You are closing the rear end of a trough-shaped wok, 800 a year. The trough is 1.5 mm ferritic stainless steel with an outside radius of 83 mm round the stirrer's axis, and sides flared 12° from the vertical. It is heated to 250 °C and holds salty food.

From the stirrer's axis, x right and z up, the wall carries two shaft bosses at (0, 0) and (40, 78). Each is 48 mm across, with a 24 mm spigot that goes through the wall. Two docking pins with 8 mm spigots and 16 mm shoulders sit at (±58, −10); a jammed stirrer loads them with 86 N each, in opposite directions. The stirrer throws food against this wall. The wok slides out under a cabinet edge that leaves 309 mm height at x ±107 and 331 in the middle, with the axis at 212 mm here.

The wall is welded to the trough along its sides and bottom and cycles to 250 °C, so it should expand like the trough. I use the same family, 430, also 1.5 mm thick, laser-cut, then tumbled and passivated.

Its outline follows the trough's outside, so it caps the end and leaves an outside corner to weld. The top is an arch, 94 mm above the axis at the sides and 110 in the middle. The upper boss reaches 102 mm, so the arch covers it, and the extra height catches thrown food. The crown, at 322 mm above the counter, still passes the cabinet's 331.

The holes are 0.1 mm over their spigots, 24.1 and 8.1 mm, so the wall itself locates bosses and pins for welding.

CAD program (CadQuery, mm):

```python
"""Wok back."""

from math import cos, radians, sin, tan
import cadquery as cq

WALL = 1.5
WOK_R = 83
FLARE = 12
WOK_TO = 216
BACK_RIM, BACK_CROWN = 94, 110  # the rear wall stands above all that the paddle throws
BOSS_SPIGOT = 24
FLAP_AT = (40, 78)
WOK_AXES = [(0, 0), FLAP_AT]
DOCKS = [(-58, -10), (58, -10)]
DOCK_SPIGOT = 8


def polar(r, angle):
    return r * cos(radians(angle)), r * sin(radians(angle))


def across(y):
    """The upright plane at y, as seen from the front."""
    return cq.Workplane("XZ", origin=(0, y, 0))


def half_width(r, flare, z):
    return r / cos(radians(flare)) + z * tan(radians(flare))


(x, z), rim = polar(WOK_R, -FLARE), half_width(WOK_R, FLARE, BACK_RIM)
back = (
    across(WOK_TO + WALL)
    .moveTo(-x, z)
    .threePointArc((0, -WOK_R), (x, z))
    .lineTo(rim, BACK_RIM)
    .threePointArc((0, BACK_CROWN), (-rim, BACK_RIM))
    .close()
    .pushPoints(WOK_AXES)
    .circle((BOSS_SPIGOT + 0.1) / 2)
    .pushPoints(DOCKS)
    .circle((DOCK_SPIGOT + 0.1) / 2)
    .extrude(WALL)
)

result = back
```
